Under a robot's pedestal, a bundle of cables 38 mm thick hangs down the turning axis and twists half a turn each way. Something must hold it still at the lower end of the twisting length.

Datum: the axis, and the underside of the pedestal's top plate. The bundle's clamp has to sit 320 mm below that face with the bundle on the axis. The clamp is a bought P-clip. Its foot needs a flat vertical face 21.5 mm from the axis, with an M6 screw 27.5 mm to one side of the bundle's centre.

The plate is iron, solid from 90 to 170 mm out from the axis. A cabinet begins 470 mm below it. Allow for a fitter's tug of 200 N in any direction. Damp and dusty; 400 a year.

The bracket must come in from the side, where the plate is solid, and end in a vertical face close to the axis. One strip of S235 does it with two bends, 60° and 30°, so there is no weld. It is laser-cut, folded and powder-coated.

The tug decides the thickness. At worst it acts 356 mm from the screws, where the holes leave 52 of 70 mm width; at 6 mm thickness that is 200 × 356 / 312 = 228 MPa, just under yield.

The first run lies under the plate with two 9 mm holes for M8 screws, 36 mm apart and 157 mm from the axis. The second slopes inwards and down. The third hangs vertically, about 22 mm from the axis, and ends some 340 mm below the plate, well above the cabinet. Its M6 thread for the clamp is tapped straight into the 6 mm steel, so no nut is needed. It sits 27.5 mm off the strip's middle, which puts the bundle on the axis.

The model, in FreeCAD:

```python
"""Cable hanger, drawn upside down: z = 0 is the plate's underside and z runs down from it; x runs inwards from the strip's outer end, and the turning axis lies at x = 179, y = 0."""

import FreeCAD as App
import Part
from FreeCAD import Vector

CLEARANCE = {3: 3.4, 4: 4.5, 5: 5.5, 6: 6.6, 8: 9, 10: 11, 12: 13.5, 16: 17.5, 20: 22}  # ISO 273
HANGER_W = 70
HANGER_T = 6
HANGER_RUNS = (78, 134, 210)
HANGER_FOLDS = (60, 30)
HANGER_SCREWS = [(22, -18), (22, 18)]
HANGER_CLIP = (HANGER_RUNS[2] - 18, 27.5, 0)


def fold(k, angle):
    """The turn about fold line k, in the frame of the run before it."""
    centre = Vector(HANGER_RUNS[k], 0, 2 * HANGER_T)
    turn = App.Placement(centre, App.Rotation(Vector(0, 1, 0), -angle))
    return turn * App.Placement(Vector(0, 0, -centre.z), App.Rotation())


def frame(k):
    if k == 0:
        return App.Placement()
    return frame(k - 1) * fold(k - 1, HANGER_FOLDS[k - 1])


def long_edge(z):
    """The straights and bends of the strip's edge at height z in each run's frame."""
    edges = []
    start = Vector(0, -HANGER_W / 2, z)
    for k, run in enumerate(HANGER_RUNS):
        end = frame(k).multVec(Vector(run, -HANGER_W / 2, z))
        edges.append(Part.LineSegment(frame(k).multVec(start), end).toShape())
        if k < len(HANGER_FOLDS):
            middle = (frame(k) * fold(k, HANGER_FOLDS[k] / 2)).multVec(start)
            edges.append(Part.Arc(end, middle, frame(k + 1).multVec(start)).toShape())
    return edges


def short_edge(k, x):
    low, high = (frame(k).multVec(Vector(x, -HANGER_W / 2, z)) for z in (0, HANGER_T))
    return Part.LineSegment(low, high).toShape()


# A strip that is folded across at a radius of its thickness. Each flat run has its own frame.
profile = Part.Wire([*long_edge(0), short_edge(2, HANGER_RUNS[2]), *reversed(long_edge(HANGER_T)), short_edge(0, 0)])
strip = Part.Face(profile).extrude(Vector(0, HANGER_W, 0))

holes = [Part.makeCylinder(CLEARANCE[8] / 2, HANGER_T, Vector(x, y, 0)) for x, y in HANGER_SCREWS]
clip_hole = Part.makeCylinder(6 / 2, HANGER_T + 3, Vector(*HANGER_CLIP))  # M6
holes.append(clip_hole.transformed(frame(2).toMatrix()))

result = strip.cut(holes)
Part.show(result)
```
